Left half of a hollow link that keeps a robot's wrist level. Datum: the wrist axle; x toward the elbow, z up, widths from the middle plane.

- Wrist: 19.5 to each side, where the link may touch only the 7.6 mm inner ring of a bearing. Keep 12 round the axle free for it, and 16 toward the elbow, where the wrist and a plug on it swing. Beyond 10.4 round the axle, covers on the wrist's sides stand out to 21; they swing past the link's end and under it, but never come between 28 degrees below x and 99 above. The 5 mm axle is held in the link and ends at 23.5.
- Elbow, x = 175: a 5 x 13 x 4 bearing, inner face at 18.5.
- Right half: spigots 5.5 thick and 1.2 long, with 2.9 x 16 screws, at (27, 7.5), (112, -7), (149, 10.5). The axles alone set the halves lengthwise.
- Top plate at z = 16.6: 2.5 mm screws at x = 36 and 120, 14 out. A hose fitting and a socket hang through it between x = 45 and 105, 10 to each side.
- A 4 mm hose and a 3 mm loom enter from the elbow; a thin lead leaves below at x = 43.
- Side cover, at 25: 2 mm pegs at (45, 8), (130, 8); 4 x 1 magnets at (55, 5), (120, 5).
- Pull: 17 N. 200 a year.

With 17 N shared by two halves, stiffness and room for the hose decide the shape, not strength. I print an open shell in ABS on its outer face. The walls are 2.6 mm and the side plate is 6.5 mm, thick enough for the bearing's 4 mm and a lip behind it.

Bearing seat and axle hole are sized in one set-up, because their 175 mm distance keeps the wrist level. The seat is 0.08 mm under the bearing. The axle enters its hole by 4 mm and, less the hole's 0.4 mm lead-in and the axle's 0.3 mm chamfer, is gripped over 3.3 mm. If the hole ended at 23.5, just where the axle does, an axle that is a little long would hold the seam open. The hole therefore goes 0.3 mm deeper, to 23.8, which leaves 1.2 mm of plate. I ask the right half's designer for the same depth, as the axle ends at 23.5 on that side too.

If spigots and screws also fixed the halves lengthwise, they would fight the axles. Their holes are therefore slots, with 0.4 mm more each way along the link. They still hold the seam level.

The shell is open toward the elbow and has cut-outs at the top and for the thin lead. Two blocks take the top plate's screws. Countersunk pockets hold magnets for the cover, where no screw head is in reach.

The model, in build123d:

```python
"""Left upper link. The two axles place the halves lengthwise, so spigots and screws lie in slots along the link; the spigots keep the seam level."""

import math
from build123d import *

LINK = 175  # wrist axle to elbow bearing
PRESS = 0.03  # a print is reamed this much under a pin
SEAT_PRESS = 0.08  # a print is bored this much under a bearing
LEAD = 0.4  # lead-in of seats and pins
PILOT_25 = 1.9
CLEAR = 3.4
PEG, PEG_LONG = 2, 1.2  # two pegs place each inlay
STRAY = 0.4  # two prints shrink differently: a slot gives a peg, spigot or screw this much more room each way
CATCH, CATCH_OUT = (4, 1), 0.35  # an inlay that hides screws lifts off: its magnets, and how far they stand out of its back
AXLE = 5
AXLE_COLLAR = 7.5
B695 = (5, 13, 4, 7.6)
B695_LIP = 10.5
MAGNET = (4, 2)
LINK_HALF, LINK_BEARING = 25, 18.5
UPPER_TOP, UPPER_NECK, UPPER_BELLY, UPPER_WALL, UPPER_HUB = 16.6, -1.4, -14.8, 2.6, 9.7
UPPER_SCREWS = [(27, 7.5), (112, -7), (149, 10.5)]
TOP_PLATE_X = 78
TOP_PLATE_SCREWS = [(TOP_PLATE_X + x, y) for x in (-42, 42) for y in (-14, 14)]
WRIST_HALF = 19.5


def polar(r, angle, origin=(0, 0)):
    return origin[0] + r * math.cos(math.radians(angle)), origin[1] + r * math.sin(math.radians(angle))


def wound(wheels):
    """A band anticlockwise round wheels (x, y, r; r < 0 where it curves inward). For each: centre, r, the normal where it arrives, the turn, the run that follows."""
    normals, runs = [], []
    for (x, y, r), (u, v, s) in zip(wheels, wheels[1:] + wheels[:1]):
        apart = math.hypot(u - x, v - y)
        normals.append(math.atan2(v - y, u - x) - math.acos((r - s) / apart))
        runs.append(math.sqrt(apart**2 - (r - s) ** 2))
    turns = [(normals[k] - normals[k - 1]) % math.tau - math.tau * (wheel[2] < 0) for k, wheel in enumerate(wheels)]
    return [(Vector(x, y), r, normals[k - 1], turns[k], runs[k]) for k, (x, y, r) in enumerate(wheels)]


ACROSS = Plane.XZ  # sketches in the arm's plane; its normal is the level, to the robot's left


def outline(corners):
    """A face from corners (x, y) or (x, y, radius)."""
    if sum(a[0] * b[1] - a[1] * b[0] for a, b in zip(corners, corners[1:] + corners[:1])) < 0:
        corners = corners[::-1]
    points, bends = [Vector(c[0], c[1]) for c in corners], []
    for k, (p, corner) in enumerate(zip(points, corners)):
        r = corner[2] if len(corner) > 2 else 0
        a, b = (points[k - 1] - p).normalized(), (points[(k + 1) % len(points)] - p).normalized()
        half = math.acos(a.dot(b)) / 2
        bends.append((p + a * (r / math.tan(half)), p + (a + b).normalized() * (r / math.sin(half) - r), p + b * (r / math.tan(half))) if r else (p,))
    edges = []
    for bend, following in zip(bends, bends[1:] + bends[:1]):
        edges += [Edge.make_three_point_arc(*bend)] if len(bend) == 3 else []
        edges.append(Edge.make_line(bend[-1], following[0]))
    return Face(Wire(edges))


def way_of(angle):
    return Vector(math.cos(angle), math.sin(angle))


def band(wheels, out=0):
    """The face inside a band round wheels, or inside a line that runs out further out."""
    arcs = [[centre + way_of(normal + turn * f) * (r + out) for f in (0, 0.5, 1)] for centre, r, normal, turn, _ in wound(wheels)]
    return Face(Wire([e for arc, following in zip(arcs, arcs[1:] + arcs[:1]) for e in (Edge.make_three_point_arc(*arc), Edge.make_line(arc[2], following[0]))]))


def oblong(centre, wide, high, r=0):
    return outline([(centre[0] + x * wide / 2, centre[1] + y * high / 2, r) for x, y in ((-1, -1), (1, -1), (1, 1), (-1, 1))])


def between(x0, x1, y0, y1, r=0):
    return oblong(((x0 + x1) / 2, (y0 + y1) / 2), abs(x1 - x0), abs(y1 - y0), r)


def slot(a, b, wide):
    return band([(*a, wide / 2), (*b, wide / 2)])


def drawn_out(spots, wide, way=0):
    """Short slots, in which what enters them may stray along one direction."""
    return [slot(polar(-STRAY, way, spot), polar(STRAY, way, spot), wide) for spot in spots]


def shrunk(face, by):
    return Face(face.outer_wire().offset_2d(-by))


def slab(plane, faces, start, end, mode=Mode.ADD):
    """Extrudes faces on a plane from one level to another."""
    extrude([plane.offset(start) * f for f in (faces if isinstance(faces, list) else [faces])], amount=end - start, dir=plane.z_dir, mode=mode)


def pocket(plane, faces, start, end):
    slab(plane, faces, start, end, Mode.SUBTRACT)


def bosses(plane, spots, *steps, mode=Mode.ADD):
    """Revolves steps (diameter, level) at each spot of a plane."""
    section = [(0, 0, steps[0][1]), *((d / 2, 0, z) for d, z in steps), (0, 0, steps[-1][1])]
    body = Solid.revolve(Face(Wire.make_polygon(section)), 360, Axis.Z)
    add([plane.location * Pos(*spot) * body for spot in spots], mode=mode)


def holes(plane, spots, *steps):
    bosses(plane, spots, *steps, mode=Mode.SUBTRACT)


def plain(d, start, end):
    return (d, start), (d, end)


def seat(d, mouth, floor):
    """A bore with a lead-in at its mouth."""
    return (d + 2 * LEAD, mouth), (d, mouth + math.copysign(LEAD, floor - mouth)), (d, floor)


def sunk(head, d, mouth, end):
    """A hole for a countersunk screw."""
    return (head, mouth), (d, mouth + math.copysign((head - d) / 2, end - mouth)), (d, end)


def rim(part, plane, level):
    """The outer edges of the faces that lie at a level."""
    flat = [f for f in part.faces().filter_by(plane) if abs(plane.to_local_coords(f.center()).Z - level) < 1e-4]
    return [e for f in flat for e in f.outer_wire().edges()]


XY, MIDDLE = Plane.XY, [(0, 0)]


def peg_holes(pegs, level):
    """A round hole places the inlay, and a slot that points at it keeps the inlay from turning."""
    (far, home), floor = pegs, level - math.copysign(PEG_LONG + 0.2, level)
    holes(ACROSS, [home], *plain(PEG + 0.2, level, floor))
    pocket(ACROSS, drawn_out([far], PEG + 0.2, math.degrees(math.atan2(home[1] - far[1], home[0] - far[0]))), level, floor)


def keeper_holes(catches, level):
    """For the magnets that an inlay's own cling to, where there is no screw head. The countersink lets those stray."""
    holes(ACROSS, catches, *sunk(CATCH[0] + 2 * (STRAY + CATCH_OUT), MAGNET[0] + 0.1, level, level - CATCH_OUT - MAGNET[1] - 0.1))


UPPER_CATCHES = [(55, 5), (120, 5)]
UPPER_PEGS = [(45, 8), (130, 8)]


def link_bearings(spots):
    holes(ACROSS, spots, *seat(B695[1] - SEAT_PRESS, LINK_BEARING, LINK_BEARING + B695[2]), *plain(B695_LIP, LINK_BEARING + B695[2], LINK_HALF))


def upper_face():
    return band([(0, 0, UPPER_HUB), (16, UPPER_NECK - 8, -8), (33.5, UPPER_NECK - 6, -6), (52, UPPER_BELLY + 6, 6), (119, UPPER_BELLY + 6, 6), (140, UPPER_NECK - 6, -6),
                 (161, UPPER_NECK - 6, -6), (LINK, 0, UPPER_HUB), (164, UPPER_TOP - 12, 12), (13, UPPER_TOP - 8, 8)])


WRIST_AXLE_END, AXLE_ROOM = 23.5, 0.3  # the hole runs on past the axle's end, so that a long axle can't hold the seam open


def upper_half():
    fork = WRIST_HALF + 0.5
    with BuildPart() as link:
        slab(ACROSS, upper_face(), 0, LINK_HALF)
        fillet(rim(link, ACROSS, LINK_HALF), 1.2)
        pocket(ACROSS, shrunk(upper_face(), UPPER_WALL) & between(22, LINK + 11, -20, 20), 0, LINK_BEARING)
        pocket(ACROSS, outline([(LINK - 11, UPPER_NECK + UPPER_WALL), (LINK - 3, -3.5), (LINK + 11, -3.5), (LINK + 11, UPPER_TOP - 3), (LINK - 11, UPPER_TOP - 3)]), 0, LINK_BEARING)  # open to the elbow, for loom and hose
        pocket(ACROSS, outline([(-12, -12), (19.5, -12), (19.5, 6.5, 5), (0, 13), (-12, 13)]), 0, fork)  # room for the wrist and its plug
        bosses(ACROSS, MIDDLE, *plain(AXLE_COLLAR, WRIST_HALF, fork))
        holes(ACROSS, MIDDLE, *seat(AXLE - PRESS, WRIST_HALF, WRIST_AXLE_END + AXLE_ROOM))
        link_bearings([(LINK, 0)])
        slab(ACROSS, drawn_out(UPPER_SCREWS, 8), 0, LINK_BEARING)
        slab(XY, [between(x - 3.5, x + 3.5, -10.5, -LINK_BEARING) for x, y in TOP_PLATE_SCREWS if y < 0], UPPER_TOP - 9, UPPER_TOP - 1)
        holes(XY, [s for s in TOP_PLATE_SCREWS if s[1] < 0], *plain(PILOT_25, UPPER_TOP, UPPER_TOP - 9))
        pocket(XY, oblong((TOP_PLATE_X - 3, 0), 62, 20, 3), UPPER_TOP - UPPER_WALL, UPPER_TOP)
        pocket(XY, oblong((43, 0), 7, 7, 1), UPPER_BELLY, UPPER_NECK + 1)  # the wrist servo's lead leaves here
        peg_holes(UPPER_PEGS, LINK_HALF)
        keeper_holes(UPPER_CATCHES, LINK_HALF)
    return link.part


UPPER_SCREW_SEAT, UPPER_SPIGOT = 7, 5.5

with BuildPart() as link:
    add(upper_half())
    pocket(ACROSS, drawn_out(UPPER_SCREWS, 6), UPPER_SCREW_SEAT, LINK_HALF)
    pocket(ACROSS, drawn_out(UPPER_SCREWS, CLEAR), 0, UPPER_SCREW_SEAT)
    pocket(ACROSS, drawn_out(UPPER_SCREWS, UPPER_SPIGOT + 0.2), 0, 1.4)
    extrude([ACROSS * mouth for mouth in drawn_out(UPPER_SCREWS, UPPER_SPIGOT + 0.2 + 2 * LEAD)], amount=LEAD, taper=45, mode=Mode.SUBTRACT)

result = link.part
```
